In a robot hand, a motor-driven screw moves this part up and down, and it pulls a joint's cord both ways. Datum: x = 0 is the guide's middle, y = 0 its flat wall, z = 0 its floor.

- The guide is 9 mm wide, 9.5 mm deep and 23.5 mm high, with corners of 1.55 mm radius at floor and roof. Beyond it a slot 6.5 mm wide runs on to y = 12.75.
- Steel screw: M4 × 0.7 at y = 6.25.
- The pulling cord leaves upward at y = 10.4, x = 1.5 or −1.5.
- The return cord leaves downward at x = −2.5, y = 2.1, rounds a 5.7 mm idler centred at z = 2.9, and rises again at x = +2.5 past this part.
- Cords are 1 mm braid, 760 N at a stall, and are knotted here; a bare knot holds 850 N.
- A 3 mm hollow screw on the pulling cord's line reaches 2 mm below the roof.
- A 3.4 mm hole through the roof at x = −2, y = 2.4 takes the return cord's knot, which is 2.8 mm across and 3 mm high.
- Travel: 12.2 mm.
- Greased, indoors; 3,600 a year.

It is nut and guide shoe in one, so it is milled from phosphor bronze, which runs on a steel screw. The thread is 5 mm long, about seven turns. At a stall, 760 N on some 30 mm² of flank is 25 MPa.

Both cords pull 4.15 mm off the screw's line and tilt the part the same way. Two legs stretch it to 10.9 mm, so the guide takes 760 × 4.15 / 10.9 = 290 N. They stand 6 mm apart and pass the idler, and the height still leaves 12.6 mm for the 12.2 mm of travel. But the cord on the idler also measures 6 mm across, and would rub on both legs. Their inner faces are therefore cut back by 0.3 mm over the first 4 mm from the flat wall. The rear of the feet, which presses on the guide, stays whole.

A bare knot would be too near its limit. Each strand therefore takes a round turn on a 2 mm dowel before it passes a 1 mm wall to its knot, which lies open to view. The pulling strand's dowel sits in a boss that runs in the rear slot. The boss stops 2.6 mm below the top, which clears the hollow screw. A slot at the side lets the returning strand through.

The dowels' holes are flat-bottomed and 4.1 mm deep, for dowels no longer than 4 mm. At 5.2 mm they would break up to 1 mm into the screw's thread, take about a tenth of its flank, and let in retaining compound, which can lock the screw. At the thinnest, 0.1 mm of bronze closes them off. For this the gap between the legs ends close behind the screw, at y = 8.35, as far down as the boss reaches; below that it runs right through.

CAD program (FreeCAD, mm):

```python
"""Slider. The nut of a screw drive; its legs take the cords' tilt and land on the housing's floor. Each strand takes a round turn on a dowel and goes on through a wall
to its knot, which lies outside: the return strand in front, with the knot on top, and the pulling strand in the boss behind, with the knot below.
x and y are the guide's; z = 0 is the nut's underside between the legs, 5.9 above their feet"""

import FreeCAD as App
import Part
from FreeCAD import Vector

BOND = 0.03  # the dowels' holes are reamed this much over size for retaining compound
INSIDE_R = 2.1  # inside corners that a 4 mm cutter leaves
CORD = 1
CORD_R = {"idler": 2.5}  # to the cord's middle


class HOUSING:
    guide = (9, 9.5)
    axis = 6.25
    cords = 2.1
    pull = 10.4


class MOTOR:
    screw = 4


class SLIDER:
    w = HOUSING.guide[0] - 0.06
    y = (0.03, HOUSING.guide[1] - 0.03)
    t = 5
    legs = 5.9
    gap = 6
    corner = 1.2
    slot = 2.2
    wall = 1
    pin = (2, 4)
    hole = 1.3
    pin_z = (1.7, 0.8)
    tail = (-2, 2.4)
    web = (1.15, 1.75)
    boss = (6.2, 8.5, 12.55)
    boss_z = (-2.3, 2.4)


TURN_R = (SLIDER.pin[0] + CORD) / 2  # of a cord's round turn on a slider's dowel
X, Y, Z = Vector(1, 0, 0), Vector(0, 1, 0), Vector(0, 0, 1)
FAR = 40


def slab(x, y, z, r=0, along=Z):
    """A box between pairs of x, y and z; r rounds its edges along a direction."""
    box = Part.makeBox(x[1] - x[0], y[1] - y[0], z[1] - z[0], Vector(x[0], y[0], z[0]))
    if r:
        box = box.makeFillet(r, [e for e in box.Edges if abs(e.Curve.Direction.dot(along)) > 0.99])
    return box


def hole(at, way, d, depth):
    """A hole from a point on a face."""
    return Part.makeCylinder(d / 2, depth, Vector(*at), way)


def slider_pins():
    """Where the dowels of the return strand and of the pulling strand go into a slider, and which way."""
    return ((TURN_R - CORD_R["idler"], SLIDER.y[0], SLIDER.pin_z[0]), Y), ((0, SLIDER.boss[2], SLIDER.pin_z[1]), -Y)


k, half, (wide, neck, back), (low, high), round_end = SLIDER, SLIDER.w / 2, SLIDER.boss, SLIDER.boss_z, SLIDER.slot / 2 - 0.05
front, rear = ((y - k.slot / 2, y + k.slot / 2) for y in (HOUSING.cords, HOUSING.pull))

side = [(half - k.corner, -k.legs), (half, k.corner - k.legs), (half, k.t - k.corner), (half - k.corner, k.t)]
corners = [Vector(x, k.y[0], z) for x, z in side] + [Vector(-x, k.y[0], z) for x, z in reversed(side)]
part = Part.Face(Part.makePolygon(corners + corners[:1])).extrude(Vector(0, k.y[1] - k.y[0], 0))
part = part.fuse(slab((-wide / 2, wide / 2), (neck, back), (low, high))).removeSplitter()

cuts = [
    slab((-FAR, FAR), (neck + 0.25, FAR), (high, k.t)),  # the hollow screw comes down behind this step
    slab((-k.gap / 2, k.gap / 2), (-FAR, FAR), (-k.legs, low)),
    slab((-k.gap / 2, k.gap / 2), (-FAR, neck - 0.15), (low, 0), INSIDE_R),  # stops short of the pulling strand's dowel
    slab((-k.gap / 2 - 0.3, k.gap / 2 + 0.3), (-FAR, 4 + INSIDE_R), (-k.legs, 0), INSIDE_R),  # clears the cord on the idler, over the first 4 mm
    hole((0, HOUSING.axis, 0), Z, MOTOR.screw, k.t),
    slab((-FAR, k.web[0]), front, (-k.slot / 2, k.t - k.wall), round_end, X),
    hole((*k.tail, k.t), -Z, k.hole, k.wall + k.slot / 2),
    slab((k.web[1], FAR), front, (0, k.t), round_end),  # the return strand comes back from the idler through this
    slab((-TURN_R - 0.75, TURN_R + 0.75), rear, (low + k.wall, high), round_end),
]
for s in (-1, 1):
    cuts.append(hole((s * TURN_R, HOUSING.pull, low), Z, k.hole, k.wall))
for at, way in slider_pins():
    cuts.append(hole(at, way, k.pin[0] + BOND, k.pin[1] + 0.1))  # flat-bottomed, and short of the screw's thread
for tool in cuts:
    part = part.cut(tool)

result = part.removeSplitter()
Part.show(result)
```
